The battery of a small toy quadcopter must not rattle in its bay, yet a child has to lift it out at every charge. Find something to press it down.

The battery is a soft pouch cell, 33 x 17 mm and 8 g. Take its top face as zero. A fixed roof strip, 7 mm wide, runs along the middle of the cell, 1.4 mm above it. Two cross ribs, 12 mm apart, come down to 0.3 mm above the cell and stop it in hard knocks. The point midway between them is 2.8 mm from the middle of the cell's length, toward the end with the leads. Your part works between them.

About 2 N is enough: it is many times the cell's weight, and the battery cover still closes easily against it. The part must stay with the cell when that comes out, and must not dent the pouch. One per toy, 100,000 a year.

A soft foam gives a nearly even pressure and can't dent the pouch. I take polyurethane foam, 2 mm thick. Under the roof strip it is squeezed to 1.4 mm, which is 30%. At that squeeze the foam presses with about 25 kPa, so 2 N needs 80 mm².

The strip is 7 mm wide, so the pad is 7 mm wide too, and 11.5 mm long. That gives 80 mm² and fits between the cross ribs. A wider pad would only hang over the strip's edges and add no force.

It is die-cut from self-adhesive sheet and stuck to the cell, with its centre 2.8 mm from the cell's middle toward the leads, so it comes out with it and can't get lost in the bay. The corners have a 1 mm radius, because square ones lift first when fingers rub over them.

The part in CadQuery (millimetres):

```python
"""Cell pad."""

import cadquery as cq

CELL_PAD_SIZE = (11.5, 7.0, 2.0)
PAD_CORNER = 1.0  # radius of the pad's corners


def foam_pad(length, width, thickness):
    return (
        cq.Workplane("XY")
        .rect(length, width)
        .extrude(thickness)
        .edges("|Z")
        .fillet(PAD_CORNER)
    )


result = foam_pad(*CELL_PAD_SIZE)
```
